- Purpose: the turning half of a brake that stops a slab-lifting head from swinging.
- Datum: the hub's flat seat, 74 mm across, and its axis.
- Hub: 42 mm pilot standing 4 mm above the seat; four M6 threads on a 60 mm circle.
- Caliper, fixed in place: two round linings, 24 mm across, centred 77 mm from the axis. The fixed one lies 0.4 mm below the seat's level, and tilt can open that to 0.8 mm. The moving one, when lifted, lies 2 mm above the seat's level and presses with 1,500 N.
- Room in the caliper: 92 mm radius.
- Must hold 73 N m, and spring clear of the linings when released.
- Hands work nearby. Rain and stone dust.
- Yearly need: 60.

The caliper doesn't float, so the disc has to bend 0.4 mm to reach the fixed lining and spring back afterwards. That calls for a thin, hard sheet: 1.5 mm of hard-rolled 301. Bending it flat onto the lining should take about 230 N of the 1,500 N. At a gap of 0.8 mm the stress is estimated at 490 MPa, about half of what the strip bears; this is still to be tested.

The bending leaves 1,270 N on the fixed lining, so holding 73 N m takes a friction of 73 / (0.077 x (1,500 + 1,270)) = 0.34. At a gap of 0.8 mm the bending takes about 460 N, and the friction must reach 0.37. Dry linings usually give 0.35 to 0.4, so at that gap the hold is not assured even when dry. Wet ones give less: at 0.25 the brake holds only 0.25 x 0.077 x (1,500 + 1,040) = 49 N m, so in rain it misses the 73 N m. A second caliper of the same kind must be added opposite the first. That halves the friction needed, to 0.19 at the 0.8 mm gap, and the disc stays as it is. The brake must be shown to hold 73 N m with wet linings and the 0.8 mm gap before it is used.

At 180 mm across, the disc covers the linings, which reach 89 mm from the axis, with 1 mm to spare. It is laser-cut and deburred, with a 42.4 mm bore over the pilot and four 6.6 mm holes. At 73 N m each screw position passes on 73 / (4 x 0.030) = 610 N.

There are no windows in it, because they could draw a finger into the caliper. It stays uncoated for the linings, and stainless steel allows that outdoors.

The part in CadQuery (millimetres):

```python
"""Brake disc."""

import cadquery as cq

SLOT_PLAY = 0.4
ROTOR_PILOT = 42
ROTOR_CIRCLE = 60
ROTOR_HOLE = 6.6
ROTOR_D = 180
ROTOR_T = 1.5

# without windows, so that it draws no finger into the caliper
result = (
    cq.Workplane("XY")
    .circle(ROTOR_D / 2)
    .circle((ROTOR_PILOT + SLOT_PLAY) / 2)
    .polarArray(ROTOR_CIRCLE / 2, 0, 360, 4)
    .circle(ROTOR_HOLE / 2)
    .extrude(ROTOR_T)
)
```
